A servo motor's three phase leads, at up to 680 V and 6.4 A, plug into the inverter's power board through this shrouded housing, which must refuse a plug that is turned over. The plug slides in parallel to the board; its nose is 20.64 mm wide, 7 mm high and 5 mm long, centred 4.3 mm above the board, with a key on top that is 1.2 mm wide, rises 0.5 mm and sits 3.81 mm off the middle. Three pins at 7.62 mm pitch stand in one row across the housing, another connector begins 12 mm from the centre line, the air reaches 90 °C, and 3,000 are needed a year.

The plug's nose sets the cavity: 20.84 x 7.2 mm and 5 mm deep, which leaves 0.1 mm of play on each side. At the nose's own 20.64 x 7 mm, the least moulding error would jam the plug. Walls of 0.7 mm round the cavity make the housing 22.24 mm wide and 8.6 mm high, so it ends 11.1 mm from the centre line and clears the next connector.

A slot 1.4 mm wide runs through the top wall for the key, with 0.1 mm of play on each side. A plug that is turned over meets a closed wall with its key and stops: the key rises 0.5 mm and the gap there is 0.2 mm at most, so they overlap by at least 0.3 mm. The slot lies midway between two poles, so it doesn't open above a live pin.

Behind the cavity 4.5 mm of plastic holds the pin row, 1.5 mm from the rear face, and takes the push of the plug. The pins are 1 mm square and bent down to the board. Each is pressed in from the rear, through a hole 0.95 mm square that lies 4.3 mm above the board, grips the pin over 2 mm and opens into the cavity. From each hole a slot for the pin's leg, 1.2 mm wide, runs down to the underside. It is 2.5 mm deep in the rear face: 1.5 mm to the pin row, 0.5 mm for half the leg and 0.5 mm for the inner radius of the bend, which would foul the plastic in a slot of 2 mm.

The legs are soldered into the power board. I ask its designer for three plated holes of 1.6 mm under the pin row, at 7.62 mm pitch, since a pin measures 1.41 mm across its corners.

I mould it in flame-retardant PA6 with glass fibre, since it sits at 680 V in hot air. The cavity and the key's slot open toward the mouth and the pins' slots toward the rear, so a tool that parts along the plug's path needs no slides.

The model, in FreeCAD:

```python
"""Motor socket. A shrouded header with a keyway; its pin row is at the origin, its mouth toward +x."""

import FreeCAD as App
import Part
from FreeCAD import Vector

MOTOR_PLUG = (7.62, 8.6, ["U", "V", "W"])
SOCKET_L = 8
SOCKET_WALL = 0.7  # it leaves the plug's nose 0.1 of play on each side
PLUG_IN = 5
PIN_HOLE = 0.95  # it grips a pin 1 mm square
LEG_SLOT = (2.5, 1.2)  # depth, width: room for the pin's leg and its bend


def plug_size(kind):
    """Pitch, width and height."""
    pitch, height, poles = kind
    return pitch, (len(poles) - 1) * pitch + min(pitch, 5) + 2, height


kind = MOTOR_PLUG

pitch, width, height = plug_size(kind)
socket = Part.makeBox(SOCKET_L + 1.5, width, height, Vector(-1.5, -width / 2, 0))

cavity = Part.makeBox(PLUG_IN, width - 2 * SOCKET_WALL, height - 2 * SOCKET_WALL,
                      Vector(SOCKET_L - PLUG_IN, -width / 2 + SOCKET_WALL, SOCKET_WALL))
keyway = Part.makeBox(PLUG_IN, 1.4, SOCKET_WALL,
                      Vector(SOCKET_L - PLUG_IN, pitch / 2 - 1.4 / 2, height - SOCKET_WALL))
socket = socket.cut(cavity).cut(keyway)

for i in range(len(kind[2])):
    y = (i - (len(kind[2]) - 1) / 2) * pitch
    pin_hole = Part.makeBox(SOCKET_L, PIN_HOLE, PIN_HOLE,
                            Vector(-1.5, y - PIN_HOLE / 2, height / 2 - PIN_HOLE / 2))  # it runs on into the cavity
    leg_slot = Part.makeBox(LEG_SLOT[0], LEG_SLOT[1], (height + LEG_SLOT[1]) / 2,
                            Vector(-1.5, y - LEG_SLOT[1] / 2, 0))
    socket = socket.cut(pin_hole).cut(leg_slot)

result = socket.removeSplitter()
Part.show(result)
```
